- Holds one 250 ml conical flask upright in an orbital shaker. The flask goes in and out by hand, with 60 N at most.
- Heights are from the floor on which the flask stands. Its body is widest, 85 mm ± 2, at 15 mm. From 19 mm up it is a cone that narrows at 16 degrees to the vertical.
- The part sits in a 94 mm round opening in a clear plastic deck, whose underside is at 19.5 mm and top at 21.2 mm.
- It may be 103 mm across at most above the deck, and 98.4 mm just below it.
- A full flask of 0.34 kg circles on a 5 mm radius at up to 500 rpm: 0.34 x 13.7 m/s² = 4.7 N sideways, turning.
- Users change worn ones without tools.
- Wiped with detergent or 70% ethanol at 5 to 40 °C; never autoclaved.
- 7,500 a year.

A flask must pass with its widest part and then be held, so the grip has to give way and spring back. I use a ring with a toothed lip, moulded in EPDM of 45 Shore A; EPDM stands the detergent and the ethanol.

The 18 teeth stand 83 mm across. Each bends about 1 mm as an 85 mm body passes. At rest their tips are 19 mm above the floor, just over the widest part, where they centre the flask and resist lifting. A closed lip would have to stretch all round; the scallops between the teeth, out to 88 mm, let each tooth bend by itself. Above the lip the bore is 89 mm, so an 85 mm body passes with 2 mm to spare all round.

A 1.7 mm groove takes the deck's edge, between flanges of 99 mm above and 98 mm below. The lower flange is bevelled, so the ring pushes in from above and needs no glue.

The hardness follows from the pull. With the common 60 Shore A, I estimate 35 N to pull out an 85 mm flask. An 87 mm one bends the teeth 2 mm and would take about 82 N, which misses the 60 N. EPDM of 45 Shore A has about 0.57 times the modulus, so the 87 mm flask takes 82 x 0.57 = 47 N and the 85 mm one 20 N, still six times the weight of a full flask. An 83 mm one is only guided.

CAD program (FreeCAD, mm):

```python
"""Flask ring. A bead that holds on the deck's edge by its groove. The teeth of its lip, drawn free, press on the flask above its belly.
z = 0 is the deck's top, 21.2 mm above the floor on which the flask stands.
Moulded in EPDM of 45 Shore A; at 60, an 87 mm flask would be too hard to pull out."""

import FreeCAD as App
import Part
from FreeCAD import Vector
import math

OPENING = 94
DECK_T = 1.7
RING_D, RING_H, RING_BORE = 99, 3, 89
LIP_BORE, LIP_ROOT, LIP_TEETH, SCALLOP_R = 83, 88, 18, 9  # the teeth catch flasks of 85 +/- 1
LIP_Z, LIP_TIP, LIP_T = -2.2, 0.8, 3.6  # their tips lie just over the flask's belly


def outline(points):
    """A closed outline; a third number rounds that corner."""
    corners = [Vector(p[0], 0, p[1]) for p in points]
    bends = []
    for i, (x, z, *radius) in enumerate(points):
        corner = corners[i]
        if radius:
            r = radius[0]
            back = (corners[i - 1] - corner).normalize()
            ahead = (corners[(i + 1) % len(corners)] - corner).normalize()
            half = back.getAngle(ahead) / 2
            middle = corner + (back + ahead).normalize() * (r / math.sin(half) - r)
            bends.append([corner + back * (r / math.tan(half)), middle, corner + ahead * (r / math.tan(half))])
        else:
            bends.append([corner])
    edges = []
    for i, bend in enumerate(bends):
        edges.append(Part.LineSegment(bends[i - 1][-1], bend[0]).toShape())
        if len(bend) == 3:
            edges.append(Part.Arc(*bend).toShape())
    return Part.Face(Part.Wire(edges))


def turned(points):
    return outline(points).revolve(Vector(0, 0, 0), Vector(0, 0, 1), 360)


groove, outer, inner, lip, low = OPENING / 2, RING_D / 2, RING_BORE / 2, LIP_BORE / 2, -DECK_T - 2.5
ring = turned([(groove, 0), (outer, 0), (outer, RING_H, 2), (inner, RING_H, 2),
               (inner, low + LIP_T, 1), (lip, LIP_Z + LIP_TIP / 2, 0.4), (lip, LIP_Z - LIP_TIP / 2, 0.4),
               (inner, low), (groove + 0.5, low), (groove + 2, -DECK_T - 1), (groove + 2, -DECK_T), (groove, -DECK_T)])

# each scallop's seam faces the axis, clear of the lip
scallop = Part.makeCylinder(SCALLOP_R, -low, Vector(SCALLOP_R - LIP_ROOT / 2, 0, low))
scallops = [scallop.rotated(Vector(0, 0, 0), Vector(0, 0, 1), i * 360 / LIP_TEETH) for i in range(LIP_TEETH)]

result = ring.cut(scallops)
Part.show(result)
```
